- Joins a pool cleaner's feed hose to the turning stem of its swivel; 40,000 a year.
- Datum: the stem's end face.
- Stem, in ASA: 29.6 mm outside, with a socket 26.2 mm across at its mouth, 26.04 at its floor and 9.3 mm deep. The water way below is about 23 mm.
- The hose leaves at 26° to the stem's axis. It starts 31 mm from the stem, measured along its own axis.
- Hose: corrugated, 28 mm bore. A 16 mm long nut on its outside presses it inward 6 to 12 mm from its end.
- Flow 69 L/min at 0.9 bar; the pressure pulls the hose off with 57 N.
- The joint to the stem is permanent.
- Chlorinated water and sun.

A curved bore would need a curved core, so the bend sits in the outside and the bore stays straight. One pin, drafted from 22 mm at the hose's end to about 20.5 mm, runs through the whole piece. The water then moves at 3.5 m/s at most.

That straight bore crosses the plug at 26° and would break out of its 26 mm wall at about 4.8 mm depth. The plug's end is therefore cut on a slant: 8.8 mm long on the thick side, 2.3 mm on the thin one. The long side gives the solvent cement its area, and ASA on ASA bonds well.

The barb is 28.4 mm across and 20 mm long. A bead 0.7 mm high stands 14.7 to 16 mm from its root, beyond the place where the nut presses, so the 57 N has to drag the squeezed hose over it. The mould parts along the piece's length.

CAD program (build123d, mm):

```python
"""Feed elbow. Its axis is that of its barb; its outside blends round to the leaning foot."""

import math
from build123d import *

DRAFT = 1
LEAST_DRAFT = 0.75
STEM_D = 29.8
ELBOW_BEND = 26
ELBOW_L = 31
ELBOW_BLEND = 24
ELBOW_BORE = 22
ELBOW_PLUG_D = 26
PLUG_SHORT = 2.5
PLUG_L = 9
BARB_D = 28.4
BARB_L = 20
BARB_BEAD = 0.7
UP = (0, 0, 1)
RIGHT = (0, 1, 0)


def tan(degrees):
    return math.tan(math.radians(degrees))


def outline(points):
    """A face through (x, y) corners; a third number rounds that corner."""
    corners = [Vector(p[0], p[1]) for p in points]
    runs = []
    for k, point in enumerate(points):
        here, before, after = corners[k], corners[k - 1], corners[(k + 1) % len(points)]
        if len(point) < 3 or point[2] <= 0:
            runs.append([here])
            continue
        back, on = (before - here).normalized(), (after - here).normalized()
        half = math.radians(back.get_angle(on)) / 2
        leg, sag = point[2] / math.tan(half), point[2] / math.sin(half) - point[2]
        runs.append([here + back * leg, here + (back + on).normalized() * sag, here + on * leg])
    edges = []
    for run, following in zip(runs, runs[1:] + runs[:1]):
        if len(run) == 3:
            edges.append(Edge.make_three_point_arc(*run))
        if (run[-1] - following[0]).length > 1e-6:
            edges.append(Edge.make_line(run[-1], following[0]))
    return Face(Wire(edges))


def spin(profile, plane=Plane.XY, mode=Mode.ADD, arc=360):
    """Revolves a (radius, height) outline about the normal of a plane."""
    face = Plane(plane.origin, plane.x_dir, -plane.y_dir) * (outline(profile) if isinstance(profile, list) else profile)
    return revolve(face, Axis(plane.origin, plane.z_dir), arc, mode=mode)


def peg(at, d, wide, narrow, draft=LEAST_DRAFT, plane=Plane.XY, mode=Mode.ADD):
    """A round boss, d across at the level "wide", with draft toward the level "narrow"."""
    axis = Plane(plane.from_local_coords((*at, 0)), plane.x_dir, plane.z_dir)
    return spin([(0, wide), (d / 2, wide), (d / 2 - abs(narrow - wide) * tan(draft), narrow), (0, narrow)], axis, mode)


def bore(at, d, mouth, end, draft=0, plane=Plane.XY):
    return peg(at, d, mouth, end, draft, plane, Mode.SUBTRACT)


def facing(origin, way, across=None):
    """The plane at origin whose normal is way."""
    way = Vector(way).normalized()
    return Plane(origin, across or Vector(RIGHT).cross(way), way)


ELBOW_FOOT = facing((-PLUG_SHORT * tan(ELBOW_BEND) / 2, 0, 0), Vector(UP).rotate(Axis.Y, -ELBOW_BEND))


def barb_outside(root, way):
    """A barb for the feed hose, from its root to its tip."""
    r = BARB_D / 2
    return [(r, root), (r, root + way * (BARB_L - 6)), (r + BARB_BEAD, root + way * (BARB_L - 5.3)), (r + BARB_BEAD, root + way * (BARB_L - 4)), (r - 0.7, root + way * BARB_L)]


def plug(joint, d, way):
    """The plug of a cemented bend; it is longest on the side that the straight bore leaves thick."""
    slant = math.degrees(math.atan((PLUG_L - PLUG_SHORT) / d))
    end = facing(joint.from_local_coords((0, 0, way * (PLUG_L + PLUG_SHORT) / 2)), (joint.z_dir * way).rotate(Axis.Y, -way * slant))
    with BuildPart() as stub:
        peg((0, 0), d, 0, way * (PLUG_L + 1), 0, joint)
        spin([(0, 0), (d, -d * tan(DRAFT)), (d, d), (0, d)], end, Mode.SUBTRACT)
    return stub.part


def elbow_bore():
    """It runs straight from the barb out through the leaning plug."""
    return bore((0, 0), ELBOW_BORE, ELBOW_L + BARB_L, -2 * PLUG_L, LEAST_DRAFT)


r, foot = STEM_D / 2, ELBOW_FOOT
with BuildPart() as elbow:
    loft([plane * Face(Wire.make_circle(r)) for plane in (foot, Plane.XY.offset(ELBOW_BLEND))])
    spin([(0, ELBOW_BLEND), (r, ELBOW_BLEND), (r, ELBOW_L), *barb_outside(ELBOW_L, 1), (0, ELBOW_L + BARB_L)])
    spin([(ELBOW_PLUG_D / 2, 0), (ELBOW_PLUG_D, -1), (ELBOW_PLUG_D, ELBOW_PLUG_D / 2 * tan(2))], foot, Mode.SUBTRACT)  # draft on the shoulder
    add(plug(foot, ELBOW_PLUG_D, -1))
    elbow_bore()

result = elbow.part
```
